- An intermediate gearbox shaft: it is driven by a pressed-on wheel and drives the next wheel three times slower.
- Height datum: the gearbox's joint face with its motor.
- Bushes: sintered bronze, 6 mm bore, from 1 to 7 mm and from 32.6 to 38.6 mm. Thrust washers face the shaft at 7.5 and 32.1 mm.
- Driving wheel: 39 teeth, module 0.8, 20°, 8 mm bore, from 14.8 to 21.8 mm, slid on from below. The axis of the pinion that turns it lies 93° round the shaft from the driven wheel's.
- Driven wheel: 36 teeth, module 1, 20°, profile shift -0.4, from 22.8 to 31.3 mm, axis 24 mm away.
- Torque 2 N m in both directions, about 120 r/min.
- Greased for life, indoors.
- Quantity: 5,000 a year.

One third of 36 teeth is 12, and at a 24 mm axis distance the pinion takes a shift of +0.4 to match the wheel's -0.4. The shift also thickens the roots of so small a pinion. Its teeth run from 21.8 to 31.7 mm, past both faces of the driven wheel.

The pinion's lower end is the shoulder for the pressed wheel. The wheel's seat is 8.03 mm, and below it the shaft is 7.7 mm, so the wheel slides freely until its last 7 mm.

Journals of 5.96 mm run in the bushes. The pinion's tooth force, 2 / 0.006 = 333 N, lies nearer the upper one; the driving wheel's is 2 / 0.0156 = 128 N. With the separating forces of both meshes, and in the worse direction of turning, they load the upper bush with 308 N, or 308 / (6 × 5.1) = 10 MPa. That is about the most that oil-soaked bronze is usually given in motion: at 0.04 m/s it will do, but with no reserve. End play is 0.4 mm.

The shaft is turned and hobbed from 16MnCr5 and carburised. Journals and wheel seat are ground last, with reliefs at their shoulders.

CAD program (build123d, mm):

```python
"""Second pinion shaft."""

from functools import cache
from math import acos, atan2, cos, degrees, hypot, pi, radians, sin, tan
from typing import NamedTuple
from build123d import *

LEAD_IN = 0.4


class Gear(NamedTuple):
    module: float
    teeth: int
    shift: float
    helix: float = 0

    @property
    def pitch_r(self):
        return self.module * self.teeth / cos(radians(self.helix)) / 2

    @property
    def tip_r(self):
        return self.pitch_r + self.module * (1 + self.shift)

    @property
    def root_r(self):
        return self.pitch_r - self.module * (1.25 - self.shift)

    @property
    def twist(self):
        """Degrees that a tooth turns in one millimetre of face."""
        return degrees(tan(radians(self.helix)) / self.pitch_r)


PRESSURE_ANGLE = 20
BACKLASH = 0.08  # times the module, on each gear
THIRD_PINION = Gear(1, 12, 0.4)
SECOND_Z, SECOND_W = 14.8, 7
WHEEL_BORE, WHEEL_PRESS = 8, 0.03
JOURNAL_D, JOURNAL_L = 5.96, 6  # runs in a 6 mm sintered bush
RELIEF_W, RELIEF_DEPTH = 0.9, 0.2  # grinding reliefs
CLUSTER_PLAY = 0.4
BUSH_FLANGE_T = 2
THRUST_T = 0.5
PLATE_Z = 5
BUSH_SEAT_Z = 34.6
CLUSTER_FOOT = PLATE_Z + BUSH_FLANGE_T + THRUST_T
CLUSTER_HEAD = BUSH_SEAT_Z - BUSH_FLANGE_T - THRUST_T - CLUSTER_PLAY


def slope(angle):
    return tan(radians(angle))


def polar(r, angle):
    return r * cos(radians(angle)), r * sin(radians(angle))


def half_section(*points):
    """A section of (radius, height) points, to revolve about Z."""
    with BuildSketch(Plane.XZ) as section:
        Polygon(*points, align=None)
    return section.sketch


def shaft_outline(start, steps, edge=LEAD_IN):
    """Outline of a stepped shaft, (diameter, upper end) for each step, with all outer corners chamfered."""
    points, low = [], start
    for k, (d, high) in enumerate(steps):
        r = d / 2
        below = min(edge, r - (steps[k - 1][0] / 2 if k else 0))
        above = min(edge, r - (steps[k + 1][0] / 2 if k + 1 < len(steps) else 0))
        points += [(r - below, low), (r, low + below)] if below > 0 else [(r, low)]
        points += [(r, high - above), (r - above, high)] if above > 0 else [(r, high)]
        low = high
    return [p for p, q in zip(points, [None] + points) if q is None or hypot(p[0] - q[0], p[1] - q[1]) > 1e-6]


def shaft(start, steps, reliefs):
    """A turned shaft; reliefs are (seat diameter, shoulder, the way to the seat)."""
    with BuildPart() as blank:
        revolve(half_section((0, start), *shaft_outline(start, steps), (0, steps[-1][1])), Axis.Z)
        for d, z, way in reliefs:
            floor, far = d / 2 - RELIEF_DEPTH, z + way * RELIEF_W
            revolve(half_section((floor, z), (d, z), (d, far), (floor, far)), Axis.Z, mode=Mode.SUBTRACT)
    return blank.part


def tooth_spaces(gear, z0, z1):
    """What the hob takes away between z0 and z1. At z0 a tooth points along +X."""
    pressure = atan2(slope(PRESSURE_ANGLE), cos(radians(gear.helix)))
    base_r = gear.pitch_r * cos(pressure)
    thick = (pi / 2 + 2 * gear.shift * slope(PRESSURE_ANGLE) - BACKLASH) / gear.teeth
    involute = lambda a: tan(a) - a
    half = lambda r: degrees(thick + involute(pressure) - involute(acos(min(base_r / r, 1))))
    step, blend = 360 / gear.teeth, 0.25 * gear.module
    foot, over = gear.root_r + blend, gear.tip_r + 0.05
    flank = (foot, (foot + over) / 2, over)
    with BuildSketch(Plane.XY.offset(z0)) as spaces:
        Circle(gear.tip_r + 1)
        with BuildLine():
            for a in (k * step for k in range(gear.teeth)):
                run = half(foot) + degrees(0.7 * blend / gear.root_r)
                ThreePointArc(*(polar(r, a - half(r)) for r in flank))
                Line(polar(over, a - half(over)), polar(over, a + half(over)))
                ThreePointArc(*(polar(r, a + half(r)) for r in flank))
                Polyline(polar(foot, a + half(foot)), polar(gear.root_r, a + run), polar(gear.root_r, a + step - run), polar(foot, a + step - half(foot)))
        make_face(mode=Mode.SUBTRACT)
    if gear.helix:
        return Solid.extrude_linear_with_rotation(spaces.sketch.face(), (0, 0, z0), (0, 0, z1 - z0), gear.twist * (z1 - z0))
    return Solid.extrude(spaces.sketch.face(), (0, 0, z1 - z0))


WHEEL_SEAT_D = WHEEL_BORE + WHEEL_PRESS
PLAIN_D = WHEEL_BORE - 0.3
CLUSTER_START = CLUSTER_FOOT - JOURNAL_L
THIRD_PINION_Z = (SECOND_Z + SECOND_W, CLUSTER_HEAD)
SECOND_STEPS = [(JOURNAL_D, CLUSTER_FOOT), (PLAIN_D, SECOND_Z), (WHEEL_SEAT_D, THIRD_PINION_Z[0]),
                (2 * THIRD_PINION.tip_r, CLUSTER_HEAD), (JOURNAL_D, CLUSTER_HEAD + JOURNAL_L)]
JOURNAL_RELIEFS = [(JOURNAL_D, CLUSTER_FOOT, -1), (JOURNAL_D, CLUSTER_HEAD, 1)]
SECOND_RELIEFS = [*JOURNAL_RELIEFS, (WHEEL_SEAT_D, THIRD_PINION_Z[0], -1)]


@cache
def make_second_shaft():
    with BuildPart() as pinion:
        add(shaft(CLUSTER_START, SECOND_STEPS, SECOND_RELIEFS))
        add(tooth_spaces(THIRD_PINION, *THIRD_PINION_Z), mode=Mode.SUBTRACT)
    return pinion.part


result = make_second_shaft()
```
